Glass slides are moved along by a pair of slowly turning aluminium screws. Each needs a bearing at its driven end, where it passes through a PVC plate.

- The plate is 8 mm thick, with a 14 mm hole.
- The screw's journal is 7.88 mm. Its end face, 32 mm across over a 22.6 mm core, stands 5 mm from the plate's inner face.
- A gear turns 0.3 mm from the plate's outer face.
- Speed is 1 rpm. A clutch limits the torque to 0.15 Nm.
- The screw's finest lead is 4 mm. Pushing slides away drives the screw back toward the plate.
- Beside the plate's inner face another part comes within 19 mm of the axis. The bed under the slides comes within 17.3 mm, but begins only level with the screw's end face.
- Splashes of stain and methanol; no oil near the slides.
- Two per machine, 800 a year.

Thrust is the larger load. In a jam, 0.15 Nm on a 4 mm lead could push back with 6.28 x 150/4 = 236 N before friction. The bush therefore has a flange between screw and plate, and the thrust itself holds the bush in its hole. Over the core's 351 mm² that is 0.7 MPa, which is light for acetal at 1 rpm.

The flange is 4.8 mm thick in the 5 mm gap, leaving 0.2 mm of clearance. At 34 mm across it backs the screw's whole end and stays 2 mm clear of the part beside it. The slides' bed is nearer: it begins 0.2 mm beyond the flange and 0.3 mm outside its rim.

The barrel is 14.08 mm for a press fit. It ends flush with the plate, so the gear runs free. The bore is 8 mm, 0.12 mm over the journal; the squeeze of 0.08 mm can close it by about as much, and it still turns.

It is turned from acetal, which runs dry and stands methanol.

The part in build123d (millimetres):

```python
"""Bush. Its flange takes the thrust of the worm, which keeps it in."""

from build123d import *

JOURNAL_D = 8
PLATE_T = 8
BUSH_D, BUSH_FLANGE = 14, 4.8


def turned(*profile):
    """Revolves (radius, z) points about z."""
    with BuildSketch(Plane.XZ) as section:
        Polygon(*profile, align=None)
    revolve(section.sketch, Axis.Z)


r = BUSH_D / 2 + 0.04
with BuildPart() as bush:
    turned((JOURNAL_D / 2, 0), (r - 0.5, 0), (r, 0.5), (r, PLATE_T), (17, PLATE_T), (17, PLATE_T + BUSH_FLANGE), (JOURNAL_D / 2, PLATE_T + BUSH_FLANGE))

result = bush.part
```
